Below its fixed top end, the steering pump that tows a welding column needs a steady on the column's back face, in which its 60 mm barrel can turn 60 degrees each way and slide down 40 mm from rest. The barrel's axis is upright, 93 mm behind that face; at rest, a collar on it ends 165 mm above the floor and the pump's block begins at 224 mm. A removable cap, split from it on the barrel's axis, closes the other half of the ring with two M6 screws 41 mm to each side, which reach 11 mm past the split. Towing presses the barrel sideways with up to 1.5 kN in any direction, and 40 are made a year.

The pump has to go in from behind after the column is welded and coated, so this half is an open fork and the cap follows. Collar and block are 59 mm apart, and the 40 mm of slide leaves 19 mm of that for the steady. A 12 mm plate of S235 fits there and is laser-cut in one go, eye included.

The eye is 61 mm, 1 mm over the barrel, so paint and a little weld distortion don't stop it from turning or sliding. The plate reaches 93 mm from the column to the split and is 100 mm wide, which leaves prongs 19.5 mm wide at their tips.

Each tip has an M6 thread, 14 mm deep, drilled into the plate's edge, with 3 mm of steel above and below it. When the barrel pushes outward, each screw holds about 750 N. The root is welded to the column over the full width.

The model, in build123d:

```python
"""Jack fork.

x = 0 lies on the barrel's axis, with the column's back face at x = -93; z = 0 is the plate's underside, 172 mm above the floor.
"""

import math
from build123d import *

COLUMN_D = 240
BACK_X = COLUMN_D / 2
PLATE = 12  # the fork's thickness
JACK_X = 213
FORK_W = 100
FORK_BOLT = 41
BARREL_D = 60
PITCH = {3: 0.5, 4: 0.7, 5: 0.8, 6: 1, 8: 1.25, 10: 1.5, 12: 1.75, 16: 2}
CORE = {3: 2.5, 4: 3.3, 5: 4.2, 6: 5, 8: 6.8, 10: 8.5, 12: 10.2, 16: 14}
DRILL_PAST = 4  # pitches of core hole under a blind thread
POINT = 140


def bends(points, closed=True):
    """For each corner (point, radius): where its arc starts, passes and ends."""
    out = []
    for k, (p, r) in enumerate(points):
        if not r or not closed and k in (0, len(points) - 1):
            out.append((p, None, p))
            continue
        a, b = (points[k - 1][0] - p).normalized(), (points[(k + 1) % len(points)][0] - p).normalized()
        half = math.acos(max(-1, min(1, a.dot(b)))) / 2
        out.append((p + a * (r / math.tan(half)), p + (a + b).normalized() * (r / math.sin(half) - r), p + b * (r / math.tan(half))))
    return out


def outline(points):
    """A face inside corners (x, y) or (x, y, radius)."""
    corners, edges = bends([(Vector(p[0], p[1]), p[2] if len(p) > 2 else 0) for p in points]), []
    for (a, mid, b), (c, _, _) in zip(corners, corners[1:] + corners[:1]):
        if mid is not None:
            edges.append(Edge.make_three_point_arc(a, mid, b))
        if (c - b).length > 1e-6:
            edges.append(Edge.make_line(b, c))
    face = Face(Wire(edges))
    return face if face.normal_at().Z > 0 else -face


def both(v):
    return (-v, v)


def facing(point, way):
    """A place at the point whose z looks along the way."""
    return Plane(origin=point, z_dir=way).location


def cut(places, points):
    tool = Solid.revolve(Plane.XZ * outline(points), 360, Axis.Z)
    add([p * tool for p in places], mode=Mode.SUBTRACT)


def point_of(d, angle=POINT):
    return d / 2 / math.tan(math.radians(angle / 2))


def blind_threads(places, m, depth):
    end = depth + DRILL_PAST * PITCH[m]
    cut(places, [(0, 0), (m / 2, 0), (m / 2, -depth), (CORE[m] / 2, -depth), (CORE[m] / 2, -end), (0, -end - point_of(CORE[m]))])


JACK_REACH = JACK_X - BACK_X
EYE_D = BARREL_D + 1
FORK_THREADS = [facing((0, y, PLATE / 2), (1, 0, 0)) for y in both(FORK_BOLT)]
FORK_THREAD_L = 14

with BuildPart() as part:
    with BuildSketch():
        with Locations((-JACK_REACH / 2, 0)):
            Rectangle(JACK_REACH, FORK_W)
        Circle(EYE_D / 2, mode=Mode.SUBTRACT)
    extrude(amount=PLATE)
    blind_threads(FORK_THREADS, 6, FORK_THREAD_L)

result = part.part
```
